- Fixed axle on which a track roller of a firefighting robot turns. Datum: the roller's mid-plane.
- Two sealed ball bearings 20 × 42 × 12 sit in the roller, 36 to 48 mm from the datum on each side. Between them the roller's bore is 36 mm.
- The axle hangs between two folded steel flanges, 4 mm thick, with inner faces 58 mm from the datum. Each has an 11 mm hole on the axis. Folding may bring each face 0.4 mm inward.
- Load: 2,500 N across the roller, which is half the robot's weight, tripled for a drop.
- Water, mud and grit.
- 240 a year.

The axle must slip between folded flanges and still be clamped. It is 115.2 mm long, 0.4 mm short at each end, and M10 screws draw the flanges in against it. The threads are 24 mm deep.

It is turned from 303 stainless, which cuts freely and survives the wet. A 23 mm middle forms shoulders 36 mm out. Each bearing's inner ring slides over a 19.9 mm end, is pressed onto a 20.01 mm seat for its own width only, and is kept there by a circlip in a 19 mm groove. The relieved end keeps the press short.

The seat is the weakest place, since the M10 thread runs inside it. Its bending moment is 1,250 N × 15.6 mm = 19.5 N m, which gives 26 MPa.

The part in CadQuery (millimetres):

```python
"""Road axle."""

import math
import cadquery as cq

PITCH = {3: 0.5, 4: 0.7, 5: 0.8, 6: 1, 8: 1.25, 10: 1.5, 12: 1.75}  # ISO 261 coarse
POINT = math.tan(math.radians(31))  # height of a 118 degree drill point, by its radius
SEAT_K5 = 0.01  # a bearing seat is this much over its bore
PLATE = 4  # usual plate, and its inner bend radius
WHEEL_W = 96
WHEEL_BEARING = (20, 42, 12)  # 6004
BEAM_HALF = 62
AXLE_PLAY = 0.4
AXLE_SHOULDER, AXLE_END, AXLE_THREAD = 23, 19.9, 24


def turned(points):
    """A round piece from the (diameter, z) of its half section."""
    return (
        cq.Workplane("XZ")
        .polyline([(d / 2, z) for d, z in points])
        .close()
        .revolve(360, (0, 0, 0), (0, 1, 0))
    )


def tapped(d, depth):
    """A blind thread below z = 0, with its core hole three pitches deeper."""
    core, floor = round(d - PITCH[d] + 0.01, 1), depth + 3 * PITCH[d]
    return turned([(0, 0), (d, 0), (d, -depth), (core, -depth), (core, -floor), (0, -floor - POINT * core / 2)])


gap = BEAM_HALF - PLATE

seat, half, rim = WHEEL_BEARING[0] + SEAT_K5, gap - AXLE_PLAY, WHEEL_W / 2
shoulder = rim - WHEEL_BEARING[2]
upper = [
    (AXLE_SHOULDER, shoulder),
    (seat, shoulder),
    (seat, rim + 0.05),
    (19, rim + 0.05),
    (19, rim + 1.35),
    (AXLE_END, rim + 1.35),
    (AXLE_END, half),
    (0, half),
]
pin = turned([(d, -z) for d, z in reversed(upper)] + upper)
pin = pin.faces("<Z or >Z").edges().chamfer(0.5)
pin = pin.edges(cq.selectors.RadiusNthSelector(-1)).chamfer(0.3)

thread = tapped(10, AXLE_THREAD).translate((0, 0, half))
pin = pin.cut(thread).cut(thread.mirror("XY"))

result = pin
```
